- Locks a plug-in power module in its bay and lets go under one thumb, but never while the mains cord is plugged in.
- Datum: case's lower front left corner; x right, y back, z up.
- Right wall: inner face x 67.2, outer face x 68; two 3.7 mm holes, countersunk outside, at y 54.3 and 64.5, z 30; slot at y 5.9–14.7 from z 36.8 up.
- Front plate (y 0–0.8): window from x 53.1 rightward, z 36.8–38.7.
- Bay wall outside x 68: window 3 mm deep, front edge at y 6.3. The module slides in toward +y.
- Mains inlet axis x 55.1, z 16.5. Plugs up to 19 wide and 28 high must pass in front of the plate.
- A plastic thumb pad goes on from the front, centred at x 56.5, z 34, its mouth at y −8.5. The thumb pushes toward −x, with 15 N at most.
- Pull on the engaged catch: 150 N.
- 200,000 a year, indoors, up to 55 °C.

Spring, hook, pad carrier and cord interlock can all be one strip, so I stamp it from 0.8 mm half-hard 304 in a progressive die.

A leaf 15 mm high is riveted to the right wall and bends from the first rivet. The thumb works 70 mm ahead of that. For a flat leaf I estimate 9 N at full travel, which gives 9 × 70 / 1.2 mm³ = 525 MPa beside the rivet's hole, against a yield of 760. The window's left edge stops the plate after 3.9 mm, when the hook is inside the wall.

A flat leaf would only lie on the wall, and nothing would press the hook outward at rest. So the leaf has a kink of 2° outward at y 38, and its front end presses on the wall. That adds 1.3 mm of bending at the window: the thumb then needs 9 × 5.2 / 3.9 = 12 N, within the 15, and the stress beside the hole rises to 12 × 70 / 1.2 = 700 MPa, still below yield but only by 8%. The model shows the latch free. Once it is riveted on, the wall holds hook and finger within about 0.2 mm of the sizes below; what is left points outward, away from the plug.

The hook stands 2.7 mm proud, with a ramp toward the rear for pushing in and a square face toward the front for holding. Under 150 N the 5.9 mm neck beside it sees about 270 MPa.

A step leads down to a tongue with two 0.25 mm barbs for the pad, and to a finger bent down 9.7 mm from the inlet's axis. A 19 mm plug passes it by 0.2 mm and then blocks the stroke.

The model, in OpenSCAD:

```openscad
/*
Latch. A leaf along the right wall carries a plate with the hook; a step leads down to the pad's tongue and the cord finger.
*/

$fn = 96;

W = 68;
T = 0.8;  // sheet
R = 0.8;  // inside bend radius
B = R + T;  // a bend's outside radius
RELIEF = 1;  // width of the finger's bend relief
ROOT = 0.4;  // the reliefs run ROOT + 0.4 past the bend
PLAY = 0.1;
LATCH_Z = 37.4;
LATCH_LEFT = 57;
LATCH_RIGHT = 66.2;
STEP_Y = -3.5;
SHELF_Z = 33.6;
HOOK_Y = [6.6, 14.2];
HOOK_OUT = 2.7;
// lets a plug's body pass, and strikes it while it is in
FINGER_X = 65.6;
FINGER_Y = [-13, -7.2];
FINGER_Z = 23;
TONGUE_X = 56.5;
TONGUE_W = 5;
TONGUE_L = 11;
// a pair on the tongue, in a window of the pad's underside
BARB = 0.25;
BARB_L = 1.6;
BARB_IN = 4;
LEAF_Y = 16;
LEAF_FOLD_Y = 28;
LEAF_END = 70;
LEAF_Z = [20, 35];
// free, it is kinked outward by two degrees, so that its front end presses on the wall
KINK_Y = 38;
LEAF_SET = 2;
RIVETS_Y = [54.3, 64.5];
RIVET_Z = 30;
RIVET_D = 3.6;
PAD_Y = -8.5;
eps = 0.01;

edge = W - T - B;
knee = LATCH_Z - R;
shelf = STEP_Y - R;
tongue0 = TONGUE_X - TONGUE_W / 2;
tongue1 = TONGUE_X + TONGUE_W / 2;
root = FINGER_X - B;
barb = PAD_Y - BARB_IN;
low = LEAF_Z[0];
high = LEAF_Z[1];
kink = [edge + R, KINK_Y];  // on the leaf's inner face, so that the two halves overlap

function xy(c) = [c[0], c[1]];

// The arc of radius r that rounds corner p between its neighbours a and b
function arc(a, p, b, r) =
    let (
        u = (a - p) / norm(a - p),
        v = (b - p) / norm(b - p),
        half = acos(u * v) / 2,
        centre = p + (u + v) / norm(u + v) * r / sin(half),
        from = p + u * r / tan(half) - centre,
        start = atan2(from[1], from[0]),
        sweep = -sign(cross(u, v)) * (180 - 2 * half),
        n = ceil($fn * abs(sweep) / 360)
    )
    [for (i = [0:n]) centre + r * [cos(start + sweep * i / n), sin(start + sweep * i / n)]];

// A polygon; a corner's third number is its radius.
module outline(corners) {
    n = len(corners);
    polygon([
        for (i = [0:n - 1])
            each len(corners[i]) == 3
                ? arc(xy(corners[(i + n - 1) % n]), xy(corners[i]), xy(corners[(i + 1) % n]), corners[i][2])
                : [corners[i]]
    ]);
}

// Stands a sheet up along the YZ plane, its thickness towards +x
module upright(x) {
    translate([x, 0, 0])
        rotate([90, 0, 90])
            linear_extrude(T)
                children();
}

// A quarter bend of the sheet from direction u to v; its axis runs from start along u x v.
// Its ends reach into the adjoining sheets by eps.
module bend(start, u, v, length) {
    w = cross(u, v);
    multmatrix([
        [u[0], v[0], w[0], start[0]],
        [u[1], v[1], w[1], start[1]],
        [u[2], v[2], w[2], start[2]],
        [0, 0, 0, 1]
    ])
        linear_extrude(length) {
            intersection() {
                difference() {
                    circle(B);
                    circle(R);
                }
                square(B + 1);
            }
            translate([R, -eps]) square([T, 2 * eps]);
            translate([-eps, R]) square([eps, T]);
        }
}

module plate() {
    translate([0, 0, LATCH_Z])
        linear_extrude(T)
            outline([
                [edge, LEAF_FOLD_Y],
                [edge, LEAF_Y],
                [edge - ROOT - 0.4, LEAF_Y, 0.5],
                [edge - ROOT - 0.4, HOOK_Y[1] + 0.5, 0.5],
                [LATCH_RIGHT, HOOK_Y[1] + 0.5, 0.5],
                [W + HOOK_OUT, HOOK_Y[0] + 1.2, 0.5],
                [W + HOOK_OUT, HOOK_Y[0], 0.4],
                [LATCH_RIGHT, HOOK_Y[0], 0.4],
                [LATCH_RIGHT, STEP_Y + B],
                [LATCH_LEFT, STEP_Y + B],
                [LATCH_LEFT, HOOK_Y[0], 3],
                [edge - 4, LEAF_FOLD_Y, 1]
            ]);
}

module leaf() {
    upright(edge + R)
        difference() {
            outline([
                [LEAF_Y, knee],
                [LEAF_Y, RIVET_Z, 1],
                [LEAF_FOLD_Y, low, 5],
                [LEAF_END, low, 2],
                [LEAF_END, high, 2],
                [LEAF_FOLD_Y, high, 1.2],
                [LEAF_FOLD_Y, knee]
            ]);
            for (y = RIVETS_Y)
                translate([y, RIVET_Z])
                    circle(d = RIVET_D + PLAY);
        }
}

module step() {
    translate([LATCH_LEFT, STEP_Y, SHELF_Z + B])
        cube([LATCH_RIGHT - LATCH_LEFT, T, knee - SHELF_Z - B]);
}

module tongue() {
    translate([0, 0, SHELF_Z])
        linear_extrude(T)
            outline([
                [LATCH_RIGHT, shelf],
                [LATCH_LEFT, shelf],
                [LATCH_LEFT, shelf - 1, 0.5],
                [tongue0, PAD_Y + 1, 1],
                [tongue0, PAD_Y - TONGUE_L, 1],
                [tongue1, PAD_Y - TONGUE_L, 1],
                [tongue1, PAD_Y, 0.4],
                [root - 2, PAD_Y, 0.4],
                [root - 2, FINGER_Y[0], 0.5],
                [root, FINGER_Y[0]],
                [root, FINGER_Y[1]],
                [root - ROOT - 0.4, FINGER_Y[1], 0.4],
                [root - ROOT - 0.4, FINGER_Y[1] + RELIEF, 0.4],
                [LATCH_RIGHT, FINGER_Y[1] + RELIEF, 0.4]
            ]);
}

module barbs() {
    translate([0, 0, SHELF_Z])
        linear_extrude(T)
            polygon([
                [tongue0 - BARB, barb],
                [tongue0, barb - BARB_L],
                [tongue1, barb - BARB_L],
                [tongue1 + BARB, barb]
            ]);
}

module finger() {
    upright(FINGER_X - T)
        outline([
            [FINGER_Y[0], SHELF_Z - R],
            [FINGER_Y[0], FINGER_Z, 1.5],
            [FINGER_Y[1], FINGER_Z, 1.5],
            [FINGER_Y[1], SHELF_Z - R]
        ]);
}

module flat() {
    plate();
    bend([edge, LEAF_Y, knee], [0, 0, 1], [1, 0, 0], LEAF_FOLD_Y - LEAF_Y);
    leaf();
    bend([LATCH_LEFT, STEP_Y + B, knee], [0, 0, 1], [0, -1, 0], LATCH_RIGHT - LATCH_LEFT);
    step();
    bend([LATCH_LEFT, shelf, SHELF_Z + B], [0, 0, -1], [0, 1, 0], LATCH_RIGHT - LATCH_LEFT);
    tongue();
    barbs();
    bend([root, FINGER_Y[0], SHELF_Z - R], [0, 0, 1], [1, 0, 0], FINGER_Y[1] - FINGER_Y[0]);
    finger();
}

module front() {
    translate([0, KINK_Y - 100, 0])
        cube(100);
}

// The latch is drawn free: once it is riveted on, the wall presses the front back
union() {
    difference() {
        flat();
        front();
    }
    translate([kink[0], kink[1], 0])
        rotate([0, 0, LEAF_SET])
            translate([-kink[0], -kink[1], 0])
                intersection() {
                    flat();
                    front();
                }
}
```
